A welding torch stands beside a robot's last axis. This piece reaches from the tool flange to the foot of the torch's clamp. Sizes are from that axis and from the piece's seat.

- Seat: an insulating disc of 60 mm with a 25 mm spigot 3 mm high.
- Four M6 cap screws on a 40 mm circle, at 45° to the line toward the clamp. Each stands in an insulating bush with a 7.8 mm sleeve and a 12 x 1.5 mm flange, and no screw may touch this piece.
- A 6 mm ceramic dowel, 20 mm off the axis toward the clamp, stands 6 mm out of the seat. It must not work its way out.
- Clamp foot: 18 x 44 mm, centred 75 mm out, on the far side from the seat. It has two M6 threads 14 mm apart and two pressed 5 mm dowels 33 mm apart, which stand 6 mm out of it.
- Up to 130 N sideways at the torch nozzle's end, 304 mm from the seat.
- 60 a year.

The torch must return to the same place after a change, and it must stay insulated from the arm. A flat arm of 12 mm 6061 does both and stays light on the wrist. It is milled from plate in two set-ups, tumbled and powder-coated with its fits masked.

The outline wraps the 60 mm disc and the clamp's foot with straight flanks. The screw pockets are 13 mm wide and 8 deep: the bush's flange and the screw's head together take 7.5 mm. The ceramic dowel's hole is 8 mm deep and blind, which keeps the dowel captive.

One clamp dowel enters a round hole. The other enters a 5 x 6 mm slot that points at it, so spacing errors don't jam the joint.

The weakest section runs across the clamp's screws and dowels, 75 mm out, where about 21 mm of full thickness is left. Even if it takes the whole moment, that is 130 × 304 / (21 × 12² / 6) = 78 MPa. Through the two screw pockets nearest the clamp about 31 mm is left: 130 × 304 / (31 × 12² / 6) = 53 MPa. 6061-T6 yields at about 240 MPa, so both hold.

The model, in build123d:

```python
"""Torch holder."""

from functools import cache
from typing import NamedTuple
from build123d import *

UP, DOWN = Location(), Rot(180, 0, 0)
CLEAR = {3: 3.4, 4: 4.5, 5: 5.5, 6: 6.6, 8: 9, 10: 11, 12: 13.5, 16: 17.5}


class Bolts(NamedTuple):
    """A bolt circle about Z."""
    count: int
    pcd: float
    m: int
    start: float = 0

    def at(self, z, facing=UP):
        return [Rot(0, 0, self.start + 360 * k / self.count) * Pos(self.pcd / 2, 0, z) * facing for k in range(self.count)]


def grid(xs, ys, z=0, facing=UP):
    return [Pos(x, y, z) * facing for x in xs for y in ys]


def on(frames, places):
    """Each of the places in each of the frames."""
    return [frame * place for frame in (frames if isinstance(frames, list) else [frames]) for place in places]


def spaced(count, pitch):
    return [(k - (count - 1) / 2) * pitch for k in range(count)]


SMALL_DOWEL = 5
SMALL_DOWEL_DEPTH = 7
DOWEL_SLOT_L = 6  # a dowel that only clocks a piece stands in a slot, which points at the fit that centres it
FLANGE_D = 56
FLANGE_RECESS = 25
FLANGE_BOLTS = Bolts(4, 40, 6, 45)
FLANGE_DOWEL = Pos(20, 0)
INSULATOR_SPIGOT = 3
HOLDER_T = 12
BUSH_FLANGE = 12
BUSH_HOLE = 8
STALK_X = 75
STALK_T = 18
STALK_W = 44
STALK_SCREWS = grid([STALK_X], spaced(2, 14))
STALK_DOWELS = grid([STALK_X], spaced(2, 33))


def profile(*points):
    """The half section (radius, z) of a round body."""
    with BuildSketch(Plane.XZ) as half:
        Polygon(*points, align=None)
    return half.sketch


@cache
def bore(*steps, lead=0.5):
    """A cutter that goes down from z = 0 in steps of (diameter, depth), with a lead-in at its mouth."""
    points = [(0, 0), (steps[0][0] / 2 + lead, 0)] + [(steps[0][0] / 2, -lead)] * bool(lead)
    for (d, depth), below in zip(steps, [*steps[1:], (0,)]):
        points += [(d / 2, -depth), (below[0] / 2, -depth)]
    with BuildPart() as cutter:
        revolve(profile(*points), Axis.Z)
    return cutter.part


def hole(d, depth):
    return bore((d, depth), lead=0)


def slot(length, width, depth):
    """A cutter with round ends that lies along X and goes down from z = 0."""
    with BuildPart() as cutter:
        with BuildSketch():
            SlotOverall(length, width)
        extrude(amount=-depth)
    return cutter.part


def cut(cutter, places):
    with Locations(*places):
        add(cutter, mode=Mode.SUBTRACT)


HOLDER_SINK = 8
HOLDER_SLOT = Pos(0, 0, HOLDER_T) * STALK_DOWELS[1] * Rot(0, 0, 90)

with BuildPart() as part:
    with BuildSketch():
        Circle(FLANGE_D / 2 + 2)
        with Locations((STALK_X, 0)):
            RectangleRounded(STALK_T, STALK_W, 3)
        make_hull()
    extrude(amount=HOLDER_T)
    cut(bore((FLANGE_RECESS, INSULATOR_SPIGOT + 0.5), lead=0), [DOWN])
    cut(bore((BUSH_FLANGE + 1, HOLDER_SINK), (BUSH_HOLE, HOLDER_T), lead=0), FLANGE_BOLTS.at(HOLDER_T))
    cut(hole(6, HOLDER_T - 4), [FLANGE_DOWEL * DOWN])  # blind, so that the dowel is captive
    cut(hole(CLEAR[6], HOLDER_T), on(Pos(0, 0, HOLDER_T), STALK_SCREWS))
    cut(hole(SMALL_DOWEL, SMALL_DOWEL_DEPTH), [Pos(0, 0, HOLDER_T) * STALK_DOWELS[0]])
    cut(slot(DOWEL_SLOT_L, SMALL_DOWEL, SMALL_DOWEL_DEPTH), [HOLDER_SLOT])

result = part.part
```
